We need the sliding carrier for a belt idler; 1,000 a year. Take the idler's vertical axis as x = y = 0 and the floor of the housing's room as z = 0.

The room is 45 mm wide and 30 mm high, with R5.5 along its four long corners. It leaves 28 mm of length for the carrier once 6 mm of tensioning travel is taken off. The carrier is guided by this room.

A steel pin, 6.03 mm in diameter and 9.5 mm long below its collar, holds the idler; the collar rests at z = 10. The idler is 27 mm in diameter and turns between z = 10.6 and 29.4. The belt pulls it towards −x with 300 N at z = 20.

Two M3 screws come from the +x end at y = ±18.5, z = 20, and draw the carrier outward. Two M4 screws at x = ±6.5, z = 13.5 then lock it against the wall at y = −22.5.

The screws pull at the belt's height, so the carrier needs metal beside the idler as well as below it. That makes it a U: a 10 mm floor for the pin and two cheeks, 30 mm apart, which leave the idler 1.5 mm on each side. Each M3 screw takes 150 N, and the pull doesn't tip the carrier.

The outside is 44.8 x 29.8 mm, 0.2 mm less than the room. All four long edges have 6 mm chamfers. They clear the room's R5.5 corners, so the piece slides on its flat faces. It is 26 mm long, which leaves 1 mm at each end of the travel.

It is milled from 6061-T6. The pin's hole is reamed in the same set-up as the guiding faces, because any lean of the pin would send the belt against a flange. The M3 threads are 13 mm deep. The M4 threads go through the near cheek, 7.5 mm thick. Anodising hardens the sliding faces; the pin's hole is masked.

CAD program (build123d, mm):

```python
"""Tension plate. About the idler's axis. Its two cheeks guide it in the housing, and take the tension screws; the near one is locked against the wall."""

from build123d import *

LEAD_IN = 0.5
PITCH = {3: 0.5, 4: 0.7, 5: 0.8}  # ISO metric coarse
BELT_Z = 39
IDLER_BEARING = (6, 15, 5)  # 696
ROOM_W = 45
ROOM_Z = 19
ROOM_TOP = 49
ROOM_R = 5.5
PLATE_L, PLATE_T, PLATE_CHEEK_Y, PLATE_PLAY = 26, 10, 15, 0.2
PLATE_CHAMFER = ROOM_R + 0.5  # clears the room's round corners, so that the plate bears on its flat faces
PLATE_W, PLATE_H = ROOM_W - PLATE_PLAY, ROOM_TOP - ROOM_Z - PLATE_PLAY
TENSION_YS, TENSION_DEEP = (-18.5, 18.5), 13  # level with the belt, so that its pull does not tip the idler
LOCK_XS = (-6.5, 6.5)
LOCK_Z = 32.5
RIGHT = (1, 0, 0)
FRONT = (0, -1, 0)
ON_BASE = (Align.CENTER, Align.CENTER, Align.MIN)


def facing(way, *points):
    """A place at each point, with its z axis along way."""
    return [Plane(point, z_dir=way).location for point in points]


def turned(*outline):
    """A solid of revolution about z through (radius, z) corners."""
    with BuildPart(mode=Mode.PRIVATE) as body:
        with BuildSketch(Plane.XZ):
            Polygon(*outline, align=None)
        revolve(axis=Axis.Z)
    return body.part


def tap_drill_depth(d, depth):
    return depth + 2 * PITCH[d]


def tapped_hole(d, depth):
    """A blind metric thread below z = 0, with its deeper tapping hole."""
    core, floor = (d - PITCH[d]) / 2, -tap_drill_depth(d, depth)
    return turned((0, 0), (d / 2, 0), (d / 2, -depth), (core, -depth), (core, floor), (0, floor - 0.6 * core))


def cut(feature, places):
    """Subtracts a feature at each place from the part that is being built."""
    add([place * feature for place in places], mode=Mode.SUBTRACT)


r = IDLER_BEARING[0] / 2
with BuildPart() as plate:
    with Locations((0, -PLATE_PLAY / 2)):
        Box(PLATE_L, PLATE_W, PLATE_H, align=ON_BASE)
    chamfer(plate.edges().filter_by(Axis.X), PLATE_CHAMFER)
    with Locations((0, 0, PLATE_T)):
        Box(PLATE_L, 2 * PLATE_CHEEK_Y, PLATE_H, align=ON_BASE, mode=Mode.SUBTRACT)
        CounterSinkHole(r, r + LEAD_IN, counter_sink_angle=90)
    with Locations(*facing(FRONT, *[(x, -ROOM_W / 2, LOCK_Z - ROOM_Z) for x in LOCK_XS])):
        Hole(4 / 2, ROOM_W / 2 - PLATE_CHEEK_Y)
    cut(tapped_hole(3, TENSION_DEEP), facing(RIGHT, *[(PLATE_L / 2, y, BELT_Z - ROOM_Z) for y in TENSION_YS]))

result = plate.part
```
